Leads enter a cleanroom robot's head through an opening in the back of its moulded cover, 56 mm wide at the top, 59 at the foot and 115 high, open at the bottom so that the cover can drop over them. Dust must not escape between the cover's back, which is 78 mm wide with 7 mm rounded corners, and the 84 mm wide plate behind it; the two faces are parallel and 3.15 mm apart. The head's frame closes the foot of the opening, 1 mm below the cover's rim; the leads come through a window in the plate, 56 mm wide and 80 to 116 mm above the frame. The cover comes off for service and goes back on; 200 seals are needed a year.

The seal has to border three sides of the opening and leave the bottom free, so it is an upturned U. Closed-cell foam lets no air through and comes back after the cover has been off. Laser cutting gives the outline without a tool.

Free thickness is 5 mm. Squeezed to 3.15 it gives up 37 %, enough to follow a moulded face.

The legs stand 57 mm apart inside and are 11 mm wide, 79 mm over all, so they stay on the plate. The cover's corners curve away at the sides, but the squeeze of 1.85 mm keeps contact about 4.7 mm into each curve, which makes a sealing band 7 to 8 mm wide. The top bar is also 11 mm, and the whole is 127 mm high. Inner corners have a 4 mm radius, outer ones 2. An adhesive back can hold it on the plate while the cover is off.

The part in CadQuery (millimetres):

```python
"""Cover gasket, laid flat: y runs up from the frame, where its legs end, and z = 0 is the side on the plate."""

import cadquery as cq

CABLE_WAY_W = 56
CABLE_WAY_Z = (80, 116)
GASKET_T = 5
GASKET_W = 11

GASKET_H = CABLE_WAY_Z[1] + GASKET_W

inner, top = CABLE_WAY_W / 2 + 0.5, CABLE_WAY_Z[1]

opening = (
    cq.Workplane("XY")
    .box(2 * inner, top, GASKET_T, centered=(True, False, False))
    .edges("|Z and >Y")
    .fillet(4)
)

result = (
    cq.Workplane("XY")
    .box(2 * (inner + GASKET_W), GASKET_H, GASKET_T, centered=(True, False, False))
    .edges("|Z and >Y")
    .fillet(2)
    .cut(opening)
)
```
